Each arm of a welded steel fork is a closed box that holds one end of a 250 kg telescope. This part is the wall that faces the telescope, and it also joins the arm to the crossbeam.

Datum: the top of the crossbeam, at the fork's middle.
- The beam's top plate ends 465 mm out, at height 0.
- The elevation axis is 1,010 mm high. A drum of 360 mm diameter lies round it and is welded to the arm.
- A flange on the telescope turns 655 mm out and reaches 216 mm from that axis. Nothing may touch it.
- The arm's front and back plates are 476 mm apart inside at height 0. Each leans inward by 7°.
- The arm's outer wall has its inner face 775 mm out.
- Ribs meet the part at heights of 220 and 640 mm.
- Four push-in rubber plugs, each for an 8 mm hole, sit in the part 50 mm to each side of its middle, at heights of 394 and 489 mm.
- Load per arm: about 2 kN down at the drum, and 300 N m round the elevation axis.

The yearly need is 24. Outdoor use, painted.

Stiffness matters here, not strength: 2 kN on an arm section of about 3,700 mm² is only 0.5 MPa. I use 5 mm S235 sheet, which welds easily to the other walls.

One sheet with a single bend makes both the upright wall and the slope to the beam. This saves a weld at the corner, where the arm's bending passes into the beam. The upright face stands 666 mm out, 11 mm clear of the turning flange. It bends by 46° at a height of 195 mm, with a 6 mm inside radius, and runs down to the beam plate's edge.

The width follows the leaning plates with 0.1 mm of gap on each side: 476 mm at the foot, 259 mm at the top. The top edge is an arc of 180.1 mm radius, so the drum drops in with an even weld gap.

The blank is cut by laser, with four 8 mm holes in the upright leg, and bent on the brake.

The part in CadQuery (millimetres):

```python
"""Inner skin. Here z is the height over the floor; the brief's datum, the top of the crossbeam, lies at z = 840."""

import math
import cadquery as cq

WELD_GAP = 0.1


def tan(degrees):
    return math.tan(math.radians(degrees))


AXIS_Z = 1850
FORK_Z = 528
PLATE = 5
BEND_R = 6
ARM_OUT, ARM_IN, FORK_Y, KNEE_Z, ARM_TAPER = 780, 666, 243, 840, 7
HAUNCH_X = 465
HAUNCH_Z = 1035
ARM_TOP = 1724.5
INNER_PATH = [(ARM_IN, ARM_TOP), (ARM_IN, HAUNCH_Z), (HAUNCH_X, KNEE_Z)]
INSIDE_Y = FORK_Y - PLATE
INNER_HOLES = [(y, z) for y in (-50, 50) for z in (1234, 1329)]
SKIN_HOLE = 8
DRUM_D = 360


def folded_section(path, radius):
    """The section of a bent plate that lies to the left of a path in the XZ plane; radius is that of the path's own corners."""
    points = [cq.Vector(*p) for p in path]
    lefts = [cq.Vector(0, 0, 1).cross((b - a).normalized()) for a, b in zip(points, points[1:])]
    inner = [p + (a + b) * (PLATE / (1 + a.dot(b))) for p, a, b in zip(points, lefts[:1] + lefts, lefts + lefts[-1:])]
    section = cq.Sketch().polygon([*points, *inner[::-1], points[0]])
    for corners, r in ((points[1:-1], radius), (inner[1:-1], 2 * BEND_R + PLATE - radius)):
        for corner in corners:
            section = section.reset().vertices(cq.selectors.NearestToPointSelector(corner.toTuple())).fillet(r)
    return section.reset()


def inside_y(z):
    """Half the width between the fork's front and back plates."""
    return INSIDE_Y - WELD_GAP - max(z - KNEE_Z, 0) * tan(ARM_TAPER)


def arm_room():
    """What lies between the cheeks and clear of the drum."""
    heights = (FORK_Z - 1, KNEE_Z, ARM_TOP + 1)
    outline = [(inside_y(z), z) for z in heights] + [(-inside_y(z), z) for z in heights[::-1]]
    drum = cq.Workplane("YZ").center(0, AXIS_Z).circle(DRUM_D / 2 + WELD_GAP).extrude(ARM_OUT + 1)
    return cq.Workplane("YZ").polyline(outline).close().extrude(ARM_OUT + 1).cut(drum)


holes = (
    cq.Workplane("YZ", origin=(ARM_IN, 0, 0))
    .pushPoints(INNER_HOLES)
    .circle(SKIN_HOLE / 2)
    .extrude(PLATE)
)

skin = (
    cq.Workplane("XZ")
    .placeSketch(folded_section(INNER_PATH, BEND_R))
    .extrude(FORK_Y, both=True)
    .intersect(arm_room())
    .cut(holes)
)

result = skin
```
